Needed: the rear half of a robot's body shell, through which the battery is changed and on which the emergency stop sits. Sizes in mm; y forward from the waist axis, z from the floor.

- Base below: top at 290, half width 174, rear at y = -236, corner radius 80.
- Front half: meets at y = 0; half width 162 at z = 450 and 139 at 625. Its tongue lies 3.4 under the outer surface.
- Battery: 116 wide, from z = 290 to 468, drawn straight out to the rear; it lifts 1 on the way.
- M5 screws from the rear at x = ±87: standoffs end at y = -218 for z = 320, and at y = -188 for z = 460.
- Stop button: 16 thread, 20 collar, 30 head; on the centre line near z = 585, guarded against knocks from the side.
- Shoulder above: underside at 628; parts inside radius 90 stand above 612. The panel comes off rearward after a 2.5 lift.
- Arm base, under the panel's top: flat at z = 612, where two pads of the panel rest at x = ±87, y = -102. Its screw heads at x = ±87, y = -87 reach 620.
- Warm air must escape. 40 a year.

The battery decides the layout. A notch 136 mm wide runs from the lower edge up to 476, which leaves 10 mm at each side of the pack and 8 mm above it. Being open at the bottom, it has no sill to lift the pack over.

That notch weakens the shell, so the four screws stand close beside it, near its corners. Their bosses reach in to the standoffs, with 9 mm of plastic under each head.

The stop button sits in a raised collar of 34 mm. Its seat stands 10 mm out from the shell, and a 7 mm rim round it shields the button's base while the red head stays free to hit. The head itself stands from 13 to 27 mm above the seat, clear of the rim, so with the rim alone a knock from the side would reach it. A cheek to the left and to the right takes that knock: 6 mm thick, 30 mm long, 8 mm clear of the head and rising 22 mm above the seat. The head still stands 5 mm proud, and fingers reach it from above and below to twist it free. A foot as high as the seat ties both cheeks to the collar, so that a knock isn't left to the 3 mm shell, and their top edges are rounded for the hand that strikes the button. The hole is 16.2 mm in a 3 mm wall, hollow behind for nut and contacts.

Printed PA12, 3 mm thick, gives collar and bosses in one piece without a mould. The top ends at 625, low enough to lift and slide out, with half of a 186 mm neck hole. Two slots in each flank let air out.

The part in CadQuery (millimetres):

```python
"""Rear panel."""

import cadquery as cq

CLEAR = {2.5: 2.9, 3: 3.4, 4: 4.5, 5: 5.5, 6: 6.6, 8: 9}
CELL = 40  # T-slot profile 40 x 40 and 80 x 40, slot 8
WASHER = (5.3, 15, 1.2)  # ISO 7093 M5; bridges the slot
POST = 87
WAIST_Z = 616
BASE_STEP = 4
WALL, SEAM = 3, 0.5
SKIRT_Z, OUTRIGGER_TOP, TURRET_TOP = 200, 290, 625
TURRET_ROWS = [(OUTRIGGER_TOP, 174, -236, 236, 80), (370, 169, -220, 231, 79), (450, 162, -203, 219, 76), (520, 155, -187, 202, 73), (580, 147, -172, 177, 70), (TURRET_TOP, 139, -161, 140, 66)]  # z, half width, rear, front, corner
TURRET_EDGE, NECK_D = 8, 186
HOOD_PAD = (POST, 102)
OPENING, OPENING_TOP = 136, 476
REAR_FEET, REAR_SEAT = {320: 110, 460: 80}, 9  # a screw at each corner of the opening: its height, and its standoff from the post
VENTS, VENT_Z, VENT, VENT_LEAN = (-106, -125), 350, (36, 8), 115
STOP_Z, STOP_HOLE, STOP_BOSS = 585, 16.2, (34, 10, 7)  # collar: diameter, height of the seat, and of the rim above it
STOP_GUARD = (6, 30, 22, 46)  # cheeks: thickness, length, height above the seat, and the gap between them, which clears the 30 mm head by 8 a side


def section_of(row, inset):
    z, half, rear, front, corner = row
    section = (
        cq.Sketch()
        .rect(2 * (half - inset), front - rear - 2 * inset)
        .vertices()
        .fillet(corner - inset)
        .moved(cq.Location((0, (rear + front) / 2, z)))
    )
    return section.faces().val().outerWire()


def turret_body(inset=0):
    body = cq.Workplane(obj=cq.Solid.makeLoft([section_of(row, inset) for row in TURRET_ROWS]))
    if inset > 0:
        body = body.cut(cq.Workplane("XY", origin=(0, 0, TURRET_TOP - inset)).rect(1000, 1000).extrude(100))
    return body.faces(">Z").edges().fillet(TURRET_EDGE - inset)


def stop_place(body):
    """The stop button's seat on the turret's back, pointing out of it."""
    line = cq.Edge.makeLine(cq.Vector(0, -400, STOP_Z), cq.Vector(0, 0, STOP_Z))
    spot = min(line.intersect(body.val()).Vertices(), key=lambda v: v.Y).Center()
    normal = body.faces("<Y").val().normalAt(spot)
    return cq.Plane(origin=spot + normal * STOP_BOSS[1], xDir=(1, 0, 0), normal=normal)


def rear_screws(d, start, length):
    """Cylinders on the axes of the rear screws, from start behind their feet."""
    screws = cq.Workplane("XY")
    for z, standoff in REAR_FEET.items():
        foot = -POST - CELL / 2 - WASHER[2] - standoff
        screws = screws.add(
            cq.Workplane("XZ", origin=(0, foot - start, z))
            .pushPoints([(-POST, 0), (POST, 0)])
            .circle(d / 2)
            .extrude(length)
        )
    return screws.combine()


def turret_half(body):
    """The turret's shell behind the waist axis, with its screw bosses, vents and two pads on the arm base."""
    pads = (
        cq.Workplane("XY", origin=(0, 0, WAIST_Z - BASE_STEP))
        .pushPoints([(x * HOOD_PAD[0], -HOOD_PAD[1]) for x in (-1, 1)])
        .circle(5)
        .extrude(20)
    )
    vents = (
        cq.Sketch()
        .push([(y, VENT_Z) for y in VENTS])
        .rect(*VENT, angle=VENT_LEAN)
        .reset()
        .vertices()
        .fillet(3)
    )
    return (
        rear_screws(17, 0, 60)
        .union(pads)
        .intersect(turret_body(1))
        .union(body.cut(turret_body(WALL)))
        .intersect(cq.Workplane("XZ", origin=(0, -SEAM / 2, 0)).rect(1000, 2000).extrude(500))
        .cut(rear_screws(11, REAR_SEAT, 60 - REAR_SEAT))
        .cut(rear_screws(CLEAR[5], 0, 60))
        .cut(cq.Workplane("XY", origin=(0, 0, TURRET_TOP)).circle(NECK_D / 2).extrude(-20))
        .cut(cq.Workplane("YZ").placeSketch(vents).extrude(200, both=True))
    )


def stop_guard():
    """Two cheeks beside the stop button's head, on one foot; z = 0 is the button's seat."""
    thick, length, height, gap = STOP_GUARD
    return (
        cq.Workplane("XY", origin=(0, 0, height))
        .rect(gap + 2 * thick, length)
        .extrude(-(height + STOP_BOSS[1] + WALL - 1))
        .cut(cq.Workplane("XY").rect(gap, 2 * length).extrude(height))
        .edges(">Z")
        .fillet(2)
    )


d, seat, rim = STOP_BOSS
body = turret_body()
stop = stop_place(body)

opening = (
    cq.Workplane("XZ", origin=(0, -150, (OPENING_TOP + SKIRT_Z) / 2))
    .rect(OPENING, OPENING_TOP - SKIRT_Z)
    .extrude(120)
    .edges("|Y")
    .fillet(12)
)

result = (
    turret_half(body)
    .cut(opening)  # the battery goes in here
    .union(cq.Workplane(stop).workplane(offset=rim).circle(d / 2).extrude(-(rim + seat + WALL - 1)))
    .union(cq.Workplane(obj=stop_guard().val().moved(stop.location)))
    .cut(cq.Workplane(stop).circle(d / 2 - 2 * WALL).extrude(rim))
    .cut(cq.Workplane(stop).circle(STOP_HOLE / 2).extrude(-WALL))
    .cut(cq.Workplane(stop).workplane(offset=-WALL).circle(d / 2 - WALL).extrude(-2 * seat))
)
```
